A drone's tail section is screwed to its fuselage, and the joint shows on the back as an open seam across the airflow. Two screws, one on each side of that seam, need a common piece under their heads.

- Two M4 button-head screws, heads 7.6 mm across, 37 mm apart along the fuselage.
- The seam crosses between them, 21 mm ahead of the rear screw.
- Both screws sit 8 mm to the right of the centre line, where the back is gently curved.
- The skins are 1.5 mm thick plastic with 4.6 mm holes.
- Under the skins, both screws go into M4 inserts in one plastic tongue that bridges the seam.
- The piece lies outside in a 60 km/h airflow, in sun and rain.
- It comes off whenever the tail does.
- 40 a year.

This is a washer for two screws that also covers the gap between them. It must follow the curved back, and 40 a year would not repay a mould, so it is printed in PA12, and painted white against the sun.

The plate reaches 12 mm beyond each screw in every direction, which makes it 61 × 24 mm. That covers the seam over the full 24 mm width; to both sides of the plate the seam stays open. Under the heads, a plate this thin spreads the pressure only by about its own thickness all round, from a 7.6 mm circle to one of nearly 10 mm. It is about 1.1 mm thick, so it stands little into the airflow. Its underside is drawn 0.03 mm off the fuselage's surface, so it lies on the skin instead of bridging it.

The two holes are 4.6 mm, like those in the skins, so the screws pass freely and clamp everything together.

The model, in CadQuery:

```python
"""Seam cover."""

import math
import cadquery as cq

HULL = (
    (-720, 8, -1, -12, -6, 0.7, 0.6),
    (-560, 38, 2, -78, -36, 0.86, 0.74),
    (-370, 73, 2, -166, -88, 0.93, 0.82),
    (-162, 101, -2, -250, -139, 0.95, 0.86),
    (0, 110, -7.5, -298, -159, 0.96, 0.88),
    (150, 113, -9, -324, -168, 0.96, 0.88),
    (280, 114, -9, -333, -171, 0.96, 0.88),
    (400, 112, -7, -322, -162, 0.96, 0.87),
    (525, 104, -8, -291, -146, 0.92, 0.82),
    (630, 91, -19, -256, -133, 0.84, 0.74),
    (730, 70, -41, -210, -120, 0.72, 0.64),
    (822, 40, -70, -150, -110, 0.56, 0.56),
)
LEAN = 0.022  # draft at the crests
TAIL_SCREW_X = (-183, -146)
TAIL_SCREW_Y = -8
SEAM_COVER = (12, 1.1)

HULL_LINES = [
    cq.Edge.makeSpline([cq.Vector(*row[k:k + 3]) for row in HULL], parameters=[row[0] for row in HULL])
    for k in (1, 4)
]


def hull_row(x):
    return [v for line in HULL_LINES for v in line.positionAt(x, mode="parameter").toTuple()]


def quarter(x, inset=0):
    """Control points (y, z) of the section at x, from its widest line to the crest."""
    row, ahead = hull_row(x), hull_row(x + 1)
    half, top, _, mid, full, _ = row
    high = top - mid
    under_side, under_top = [inset * math.hypot(1, ahead[k] - row[k]) for k in (0, 1)]
    outside = (
        (half, mid),
        (half - LEAN * full * abs(high), mid + full * high),
        (full * half, mid + high - LEAN * full * half),
        (0, mid + high),
    )
    return [
        (y - a * under_side, z - b * under_top)
        for (y, z), (a, b) in zip(outside, ((1, 0), (1, 0.55), (0.55, 1), (0, 1)))
    ]


def hull_section(x, outer, inner):
    """The closed outline at x of a skin over the back of the hull."""
    left_out, left_in = quarter(x, outer), quarter(x, inner)
    right_out, right_in = [[(-y, z) for y, z in points] for points in (left_out, left_in)]
    return (
        cq.Workplane("YZ", origin=(x, 0, 0))
        .bezier(left_out)
        .bezier(right_out[::-1])
        .lineTo(*right_in[0])
        .bezier(right_in)
        .bezier(left_in[::-1])
        .close()
        .val()
    )


def make_seam_cover():
    """Lies across the tail seam, under the two screws.
    x runs forward, y to the left and z up. Zero is on the centre line, 183 mm ahead of the rear screw, so the seam is at x = -162."""
    rim, thick = SEAM_COVER
    rear, front = TAIL_SCREW_X
    middle = (rear + front) / 2
    stations = (rear - 2 * rim, middle, front + 2 * rim)
    skin = cq.Solid.makeLoft([hull_section(x, -thick, -0.03) for x in stations])
    outline = (
        cq.Workplane("XY", origin=(middle, TAIL_SCREW_Y, 0))
        .rect(front - rear + 2 * rim, 2 * rim)
        .extrude(20, both=True)
    )
    screw_holes = (
        cq.Workplane("XY")
        .pushPoints([(x, TAIL_SCREW_Y) for x in TAIL_SCREW_X])
        .circle(4.6 / 2)
        .extrude(20, both=True)
    )
    return cq.Workplane(obj=skin).intersect(outline).cut(screw_holes)


result = make_seam_cover()
```
